The opening under our pump, through which the ball bearing is changed, needs a cover. Zero is the base's seat face, up is into the pump, in mm.

The base has a 42 bore and, round it, a groove 1.5 deep with a 2 mm O-ring for your cover to close. Four M4 threads lie on a 55 circle at 45 degrees to the axes. The cover sits in a recess 67 across and 5 deep and must not project below it. Above, the floating bearing holder's flat end is at 7.5. An elastomer ring, 26 inside with 2 mm cord, goes between it and your cover, squeezed to 1.5; stop the holder after 0.3 of travel. The shaft's end, with a nut 12.4 across, spins from 3 upward.

The atmosphere pushes up with about 180 N; the rotor pushes down with 80 N. No trapped air. It must come off easily after years. 3,000 a year.

This cover seals the pump and is also the lower seat of the floating bearing, so its two faces must be parallel. Turning it from 6061-T6 gives both in one set-up.

The flange is 66 mm across and 4.5 mm thick, which keeps it 0.5 mm inside the recess; countersunk screws stay flush. A spigot 41.8 mm across rises 6 mm, leaving 1.5 mm for the elastomer ring. On it stands a nose 26 mm across and 1.2 mm high. It centres the ring and stops the holder after 0.3 mm, so a shock can't crush the rubber. Inside the nose a 20 mm recess clears the spinning nut by 3.8 mm and the shaft's end by 2 mm.

The two rubber rings would shut air in between them, so a 2 mm hole leads from the spigot's side into the recess. Two M4 threads in the flange take the cover's own screws, which jack it off a stuck seal.

The part in CadQuery (millimetres):

```python
"""Bottom cover."""

import cadquery as cq

EDGE = 0.4
COVER_R = 33
COVER_T = 4.5
COVER_SPIGOT_R = 21
COVER_SPIGOT_H = 6
COVER_BOLT_R = 27.5
COVER_JACKS = [(-COVER_BOLT_R, 0), (COVER_BOLT_R, 0)]  # two of its own screws lift the cover here
COVER_VENT, COVER_VENT_Z = 2, 3.5  # so that no air stays between the cover's seal and the thrust ring
NOSE_R = 13
NOSE_H = 1.2

COVER_OUT = [(COVER_R - EDGE, -COVER_T), (COVER_R, EDGE - COVER_T), (COVER_R, 0), (COVER_SPIGOT_R - 0.1, 0),
             (COVER_SPIGOT_R - 0.1, COVER_SPIGOT_H), (NOSE_R, COVER_SPIGOT_H), (NOSE_R, COVER_SPIGOT_H + NOSE_H)]
COVER_IN = [(0, 1), (10, 1), (10, COVER_SPIGOT_H + NOSE_H)]

result = (
    cq.Workplane("XZ")
    .polyline(COVER_OUT + COVER_IN[::-1] + [(0, -COVER_T)])
    .close()
    .revolve(360, (0, 0), (0, 1))
    .copyWorkplane(cq.Workplane("YX", origin=(0, 0, -COVER_T)))
    .polarArray(COVER_BOLT_R, 45, 360, 4)
    .cskHole(4.5, 9, 90)
    .copyWorkplane(cq.Workplane("XY"))
    .pushPoints(COVER_JACKS)
    .hole(4)
    .copyWorkplane(cq.Workplane("XZ", origin=(0, COVER_SPIGOT_R, COVER_VENT_Z)))
    .circle(COVER_VENT / 2)
    .cutBlind(COVER_SPIGOT_R)
)
```
